Compressed air enters a pipe cutting machine through a filter-regulator with a lubricator and a hand valve. The unit hangs inside the base, lower than the beam that has to carry it. This part joins the two.

- The beam is level steel box tube, 80 mm high. Its inner side is flat from 6 to 74 mm above its lower edge.
- The unit has an upright foot, 18 × 88 mm and 6 mm thick. Two M6 × 12 screws hold it, 10 and 80 mm below the beam's lower edge, one above the other.
- The screws go in from the front. Nobody can hold a nut behind them.
- Hands turn the knobs and tug at the hoses: allow 200 N in any direction, 45 mm below the beam's edge and 44 mm in front of the foot's back.
- Dust and a little oil are normal here. The yearly need is 60.

Since no nut can be held behind the unit, the part itself must take the threads. I use 6 mm S235 plate: the M6 × 12 screws pass the 6 mm foot and then fill six turns of thread, ending flush with the back.

The plate is a flat rectangle, 130 × 140 mm, with corners rounded to 8 mm. Its upper 40 mm lap the beam, 34 mm of that on the flat, where it is welded. The other 100 mm hang below. The unit's foot ends 89 mm below the beam, so it is backed over its whole length.

The plate bends most where the beam's flat ends, 51 mm above the load and 44 mm behind it. At worst the lever is 67 mm: 200 × 67 / (130 × 6² / 6) = 17 N/mm². Strength is no concern.

Laser cutting and two tapped holes are all it takes, which fits 60 a year.

The model, in OpenSCAD:

```openscad
// Air plate. The origin is on its front face, midway between the two screws
// and 45 mm below the beam's lower edge; y is up, z points to the unit.
// AIR_PLATE_TOP and SERVICE_Z are heights above the floor; the beam's lower edge is at 440.

$fn = 96;

AIR_PLATE_W = 130;
AIR_PLATE_T = 6;
AIR_PLATE_TOP = 480;
SERVICE_Z = 395;
SERVICE_HOLES = 70;
eps = 0.01;

function pair(w, h) = [[-w / 2, -h / 2], [w / 2, h / 2]];

// Rectangle with corner radius r, from z0 to z1.
module pad(w, h, z0, z1, at = [0, 0], r = 0) {
    translate([at[0], at[1], z0])
        linear_extrude(z1 - z0)
            offset(r)
                square([w - 2 * r, h - 2 * r], center = true);
}

module drill(d, z0, z1, at = [[0, 0]]) {
    for (p = at)
        translate([p[0], p[1], z0 - eps])
            cylinder(d = d, h = z1 - z0 + 2 * eps);
}

module hanger(height, holes) {
    difference() {
        pad(AIR_PLATE_W, height + 55, -AIR_PLATE_T, 0, [0, (height - 55) / 2], r = 8);
        drill(6, -AIR_PLATE_T, 0, holes);
    }
}

hanger(AIR_PLATE_TOP - SERVICE_Z, pair(0, SERVICE_HOLES));
```
